A threaded collar, tightened by hand, holds each arm of a drone, and this lever keeps it from unscrewing. The datum is the lever's pivot, a 3 mm pin between two lugs 20.6 mm apart. The collar is 51 mm in diameter. The top of its inner end is 22 mm outboard and 8.4 mm below the pivot, and its axis rises outward by 4°. That end has a ring 5 mm long with 24 notches, 3.2 mm deep, each with one square wall and one ramp. A spring, 4.2 mm in diameter and 7.5 mm long, stands 20 mm inboard with its foot 8 mm below the pivot. The hull stops the inboard end 6.8 mm below the pivot. At rest the outboard end lies on a pad of the hull, 13.5 to 18.5 mm outboard and 3.5 mm below the pivot. The collar must tighten without the lever being touched, resist 2 N·m of unscrewing, and be released by a finger, outdoors. Four go on each drone, 480 a year.

The lever works one way by itself and the other way by finger, so it is a sprung rocker with a pawl. Its shape is awkward to mill and 480 a year are few for a mould, so I sinter it in PA12, on its side.

It is 20 mm wide between the lugs and 7 mm thick. The pawl stands 1.8 mm deep in a notch. Its square face meets the notch's wall when the collar would unscrew; its other face slopes at 28°, so tightening lifts it. The torque of 2 N·m is about 81 N at the rim, or 13 MPa on 6.3 mm² of contact. The ramp also makes the pawl broad at its root.

The tail is 27 mm long and meets its stop at 7°, which lifts the pawl clear by 0.9 mm. A tip raised to 11.5 mm at the nose gives a second grip. Pockets underneath leave walls of 1.7 mm and more.

The model, in FreeCAD:

```python
"""Catch. Its pawl stands 1.8 deep in the collar's ratchet, and clears it by 0.9 when the tail is pressed."""

import math
import FreeCAD as App
import Part
from FreeCAD import Vector

WALL = 2
ARM_H = 27.5
DIHEDRAL = 4
COLLAR_START = 146
COLLAR_D = 51
COLLAR_RING = 5
RATCHET_RAMP = 28
PAWL_W, PAWL_DEPTH, PAWL_LAND, PAWL_LEAD, PAWL_PLAY, PAWL_ROOT_W = 1.6, 1.8, 2, 30, 0.3, 16
CATCH_PIVOT, CATCH_W, CATCH_T, CATCH_TAIL, CATCH_NOSE, CATCH_TIP, CATCH_TIP_R = (122, 71.5), 20, 7, 27, 28, 11.5, 4
CATCH_PIN = (3, 28)
CATCH_SPRING_X = -20
CATCH_GROOVE = (2, 0.8)
SPRING_SEAT = 5
CATCH_POCKET = 3
PIN_PLAY = 0.35
SIDES = (1, -1)
X, Y, Z = Vector(1, 0, 0), Vector(0, 1, 0), Vector(0, 0, 1)


def taper(length, degrees):
    return length * math.tan(math.radians(degrees))


def outline(points):
    """A face through the points."""
    return Part.Face(Part.makePolygon([*points, points[0]]))


def slot(centre, length, width):
    """A face with round ends, along X."""
    r = width / 2
    s = length / 2 - r
    a, b = centre + Vector(-s, -r, 0), centre + Vector(s, -r, 0)
    c, d = centre + Vector(s, r, 0), centre + Vector(-s, r, 0)
    curves = [Part.LineSegment(a, b), Part.Arc(b, centre + Vector(s + r, 0, 0), c),
              Part.LineSegment(c, d), Part.Arc(d, centre + Vector(-s - r, 0, 0), a)]
    return Part.Face(Part.Wire([curve.toShape() for curve in curves]))


SOCKET_AXIS = App.Placement(Vector(0, 0, ARM_H), App.Rotation(Y, 90 - DIHEDRAL))
CATCH_AXIS = App.Placement(Vector(CATCH_PIVOT[0], 0, CATCH_PIVOT[1]), App.Rotation(X, 90))


def rocker():
    """A rocker with a raised thumb tip; its origin is the pivot, X points outboard and Y up."""
    low, high = -CATCH_T / 2, CATCH_T / 2
    points = [(-CATCH_TAIL, low), (CATCH_NOSE, low), (CATCH_NOSE, CATCH_TIP), (CATCH_NOSE - 5, CATCH_TIP),
              (CATCH_NOSE - 13, high), (-CATCH_TAIL, high)]
    body = outline([Vector(x, y, -CATCH_W / 2) for x, y in points]).extrude(Z * CATCH_W)
    for radius, corners in ((12, [points[4]]), (2, [points[2], points[3], points[5]])):
        edges = [e for e in body.Edges
                 if any(e.CenterOfMass.distanceToPoint(Vector(x, y, 0)) < 0.001 for x, y in corners)]
        body = body.makeFillet(radius, edges)
    return body


def pawl():
    """Drawn in the collar's first notch. The ramp on its outer side lets the collar lift it on the way home."""
    rim, half, root, start, end = COLLAR_D / 2, PAWL_W / 2, PAWL_ROOT_W / 2, PAWL_PLAY, COLLAR_RING + 1
    tip, top = rim - PAWL_DEPTH, rim + CATCH_T
    plan = [(tip, half), (tip, -half), (rim + 0.5, -half), (rim + 2, -root), (top, -root), (top, root),
            (tip + taper(root - half, RATCHET_RAMP), root)]
    side = [(tip, start), (top, start), (top, end),
            (tip + taper(end - start - PAWL_LAND, PAWL_LEAD), end), (tip, start + PAWL_LAND)]
    tooth = outline([Vector(x, y, 0) for x, y in plan]).extrude(Z * end)
    return tooth.common(outline([Vector(x, -root, z) for x, z in side]).extrude(Y * (2 * root)))


length = 2 * (CATCH_NOSE + 1)
envelope = Part.makeBox(length, 2 * CATCH_TIP, CATCH_W, Vector(-length / 2, -CATCH_TIP, -CATCH_W / 2))
envelope = envelope.makeFillet(CATCH_TIP_R, [e for e in envelope.Edges if abs(e.Length - length) < 0.001])
catch = rocker().common(envelope)

place = CATCH_AXIS.inverse() * SOCKET_AXIS * App.Placement(Vector(0, 0, COLLAR_START), App.Rotation(Z, 180))
catch = catch.fuse(pawl().transformed(place.toMatrix())).removeSplitter()

cuts = []
for side in SIDES:
    for x in (-15, 15):
        groove = slot(Vector(x, 0, side * CATCH_W / 2), 16, CATCH_GROOVE[0])
        cuts.append(groove.extrude(Z * (-side * CATCH_GROOVE[1])))

# The pockets underneath, the pin's hole and the spring's seat
depth, width = CATCH_T - WALL, CATCH_W - 5
for x in (-9, 8.5):
    cuts.append(Part.makeBox(9, 2 * depth, width, Vector(x - 4.5, -CATCH_T / 2 - depth, -width / 2)))
cuts.append(Part.makeCylinder((CATCH_PIN[0] + PIN_PLAY) / 2, 200, Vector(0, 0, -100)))
cuts.append(Part.makeCylinder(SPRING_SEAT / 2, 2 * CATCH_POCKET,
                              Vector(CATCH_SPRING_X, -CATCH_T / 2 - CATCH_POCKET, 0), Y))

result = catch.cut(cuts).removeSplitter()
Part.show(result)
```
